A belly door holds a spring-loaded parachute inside a light aircraft and must swing 182° out of its way. From the opening's front edge, the opening is 186 mm long and reaches 33° either side of the bottom of a cone, 107.8 mm in radius in front and 103.3 behind. The hinge is a 3 mm pin 192 mm aft and 6 mm below the skin, between ears 24.6 mm apart. A 5 mm latch pin enters from port at 31.5 mm aft, 70 mm below the body's axis, between lugs 6 mm apart on the centreline. The pack, 104 mm across, is centred at 108 mm, lies 90 mm below the axis and presses with 40 N. The crew must see from outside that the latch is home; 20 a year, −10 to 40 °C.

The door needs a curved skin, a hinge knuckle, a latch eye and supports for the pack. Printing it in PA12 makes these one piece, with no tool for 20 a year.

The skin is 1.8 mm. Two cross ribs and a lengthwise web, all 2.4 mm, rise to the pack's underside, carry its push and stiffen the skin. The latch takes 40 × 84/160 = 21 N of it.

The latch eye is 5 mm thick. Its hole is a slot with 1.6 mm of float fore and aft, so growth and print error do not bind the pin, and its mouth is countersunk on the port side, where the pin enters. Behind it a ramp slopes down to the pack, so that lines slide off when the door lies open.

The knuckle is 24 mm wide with a 3.3 mm hole and stands below the skin, which lets the door fold back under the belly. A 6 mm hole beside the eye shows the pin's point when it is locked.

The part in CadQuery (millimetres):

```python
"""Hatch, drawn shut in its place in the aircraft.

y runs aft from the aircraft's nose, so that the opening's front edge is at y = 544; z runs up from the body's axis, and x to port."""

import math
import cadquery as cq

NOSE_Y, BODY_R = 205, 116
TAIL_Y, TAIL_R = 1070, 95
PRINT_WALL = 1.8
PRINT_PLAY = 0.3  # of a pin in a sintered hole
PLY = 3
FRAME_YS = (225, 540, 750, 938)
SERVO_NECK = 3
LEVER_T = 2
CHUTE_Y = 652
TUBE_D = 110
PACK_Z = -90
HATCH_YS, HATCH_ANGLE, HATCH_CORNER, HATCH_GAP = (544, 730), 33, 7.5, 0.8
HINGE_Y = 736
HINGE_DROP = 6
KNUCKLE_R = 3.5
KNUCKLE_W = 24
HINGE_PIN = 3
LATCH_Z = -70
LATCH_PIN_D = 5
LATCH_FLAT = 1.5
LATCH_SERVO_SIZE = (30, 26, 10)
KEEPER_T = 5
KEEPER_R = 5
PIN_LEAD = 0.8
KEEPER_FLOAT = 1.6  # the keeper's slot, fore and aft of the pin
SIGHT_X, SIGHT_D = -8.5, 6  # the pin's point shows through this hole when the hatch is locked


def sin(a):
    return math.sin(math.radians(a))


def cos(a):
    return math.cos(math.radians(a))


SIDES = (1, -1)
SLOPE = (BODY_R - TAIL_R) / (TAIL_Y - NOSE_Y)


def body_r(y):
    return BODY_R - SLOPE * (y - NOSE_Y)


HINGE_Z = -body_r(HINGE_Y) - HINGE_DROP
LATCH_BACK = SERVO_NECK + LATCH_SERVO_SIZE[0]
LATCH_PIN_X = LEVER_T / 2 - LATCH_FLAT
KEEPER_Y = FRAME_YS[1] + PLY + LATCH_BACK + LATCH_PIN_X


def block(x, y, z):
    """A box between the given limits."""
    return cq.Workplane("XY", origin=(x[0], y[0], z[0])).box(x[1] - x[0], y[1] - y[0], z[1] - z[0], centered=False)


def turned(profile):
    """A polygon of (radius, length) points, revolved about the body's axis."""
    return cq.Workplane("XY").polyline(profile).close().revolve(360, (0, 0, 0), (0, 1, 0))


def barrel(depth, y0, y1):
    """The body's cone between two stations, so deep under the skin."""
    return turned([(0, y0), (body_r(y0) - depth, y0), (body_r(y1) - depth, y1), (0, y1)])


def sleeve_of(depth, wall, y0, y1):
    r0, r1 = (body_r(y) - depth for y in (y0, y1))
    return turned([(r0, y0), (r1, y1), (r1 - wall, y1), (r0 - wall, y0)])


def hatch_opening(gap=0):
    """The belly opening, drawn from the side and cut right across the body."""
    y0, y1 = HATCH_YS[0] + gap, HATCH_YS[1] - gap
    top = [(y, -body_r(y) * cos(HATCH_ANGLE) - gap / 2) for y in (y1, y0)]
    return (
        cq.Workplane("YZ")
        .polyline([(y0, -130), (y1, -130), *top])
        .close()
        .extrude(BODY_R, both=True)
        .edges("|X")
        .filter(lambda e: e.Center().z > -BODY_R)
        .fillet(HATCH_CORNER)
    )


front, ramp = KEEPER_Y - KEEPER_FLOAT - KEEPER_R, CHUTE_Y - TUBE_D / 2  # the ramp sheds the lines when the hatch lies open
aft_y, fore_y = KEEPER_Y + KEEPER_FLOAT, KEEPER_Y - KEEPER_FLOAT
keeper = (
    cq.Workplane("YZ")
    .moveTo(front, -BODY_R)
    .lineTo(ramp, -BODY_R)
    .lineTo(ramp, PACK_Z)
    .lineTo(aft_y + KEEPER_R * cos(30), LATCH_Z + KEEPER_R * sin(30))
    .threePointArc((aft_y + KEEPER_R * cos(60), LATCH_Z + KEEPER_R * sin(60)), (aft_y, LATCH_Z + KEEPER_R))
    .lineTo(fore_y, LATCH_Z + KEEPER_R)
    .threePointArc((fore_y - KEEPER_R * cos(45), LATCH_Z + KEEPER_R * sin(45)), (front, LATCH_Z))
    .close()
    .extrude(KEEPER_T / 2, both=True)
)
eye_d = LATCH_PIN_D + PRINT_PLAY
lead_d = eye_d + 2 * PIN_LEAD
eye = (
    cq.Workplane("YZ", origin=(KEEPER_T / 2, KEEPER_Y, LATCH_Z - PRINT_PLAY / 2))  # the shut hatch hangs on the pin
    .slot2D(2 * KEEPER_FLOAT + lead_d, lead_d)
    .workplane(offset=-PIN_LEAD)
    .slot2D(2 * KEEPER_FLOAT + eye_d, eye_d)
    .workplane(offset=PIN_LEAD - KEEPER_T)
    .slot2D(2 * KEEPER_FLOAT + eye_d, eye_d)
    .loft(ruled=True)
)
fittings = keeper.cut(eye).union(block((-1.2, 1.2), (KEEPER_Y, HATCH_YS[1] - 10), (-BODY_R, PACK_Z)))
for y in (CHUTE_Y - 24, CHUTE_Y + 24):  # ribs that hold the canopy up
    fittings = fittings.union(block((-60, 60), (y - 1.2, y + 1.2), (-BODY_R, PACK_Z)))
fittings = fittings.intersect(barrel(PRINT_WALL / 2, *HATCH_YS)).intersect(block((-48, 48), HATCH_YS, (-BODY_R, 0)))

# a land along both edges
land = (
    cq.Workplane("XY")
    .polyline([(side * (body_r(y) * sin(HATCH_ANGLE) - 2.2), y) for side in SIDES for y in HATCH_YS[::side]])
    .close()
    .extrude(-BODY_R)
)

edge = HATCH_YS[1] - HATCH_GAP - 0.5
knuckle = (
    cq.Workplane("YZ")
    .polyline(
        [
            (HINGE_Y, HINGE_Z - KNUCKLE_R),
            (HINGE_Y, HINGE_Z + KNUCKLE_R),
            (edge, HINGE_Z + KNUCKLE_R),
            (edge, 1.5 - body_r(edge)),
            (edge - 36, 1.5 - body_r(edge - 36)),
        ]
    )
    .close()
    .extrude(KNUCKLE_W / 2, both=True)
)
hinge = cq.Workplane("YZ", origin=(0, HINGE_Y, HINGE_Z))
knuckle = knuckle.union(hinge.circle(KNUCKLE_R).extrude(KNUCKLE_W / 2, both=True))
knuckle = knuckle.cut(hinge.circle((HINGE_PIN + PRINT_PLAY) / 2).extrude(KNUCKLE_W, both=True))

sight = cq.Workplane("XY", origin=(SIGHT_X, KEEPER_Y, -BODY_R)).circle(SIGHT_D / 2).extrude(PACK_Z + BODY_R)

hatch = (
    sleeve_of(0, PRINT_WALL, HATCH_YS[0] - 5, HATCH_YS[1] + 5)
    .intersect(hatch_opening(HATCH_GAP))
    .intersect(land)
    .union(fittings)
    .union(knuckle)
    .cut(sight)
)

result = hatch
```
